Under a small racing quadcopter a 110 g battery is strapped against a metal plate. Four of these pads keep it from sliding.

- Each pad sits in a pocket in the plate's underside, 4.6 x 9.4 mm with 1.7 mm corners and 1.5 mm deep.
- The strap presses the battery upwards against the pads. Turns of 9 g pull the battery down, away from the pads, with about 10 N, which the strap carries.
- The pads must keep the battery off the bare plate, yet add less than 1 mm to the craft's height.
- They must stay in place when the battery is changed, many times a day, in dust and wet grass.
- 1,200 a year, fitted by hand.

Grip and weather point to chloroprene rubber, which stands up to water and sunlight. The shape is flat, so a steel-rule die cuts it from self-adhesive 2 mm strip, and the adhesive holds it in the pocket.

At 2 mm thick in a 1.5 mm pocket, the pad stands 0.5 mm out. That keeps the battery off the metal, while three quarters of the thickness stays inside the pocket, whose walls take the sideways pull.

The outline is 4.2 x 9 mm with 1.5 mm corners. This leaves 0.2 mm all round, so the pad drops in by hand and has a little room to spread when the strap is pulled tight.

The model, in CadQuery:

```python
"""Grip pad."""

import cadquery as cq

LOWER_Z = 0.5  # the grip pads stand this far out of the lower plate
POCKET_W = 4.6
POCKET_L = 9.4
POCKET_R = 1.7
POCKET_DEPTH = 1.5
GRIP_T, GRIP_PLAY = POCKET_DEPTH + LOWER_Z, 0.2  # rubber pads in the lower plate's pockets keep the battery from sliding
GRIP_W, GRIP_L, GRIP_R = POCKET_W - 2 * GRIP_PLAY, POCKET_L - 2 * GRIP_PLAY, POCKET_R - GRIP_PLAY

result = (
    cq.Workplane("XY")
    .rect(GRIP_W, GRIP_L)
    .extrude(GRIP_T)
    .edges("|Z")
    .fillet(GRIP_R)
)
```
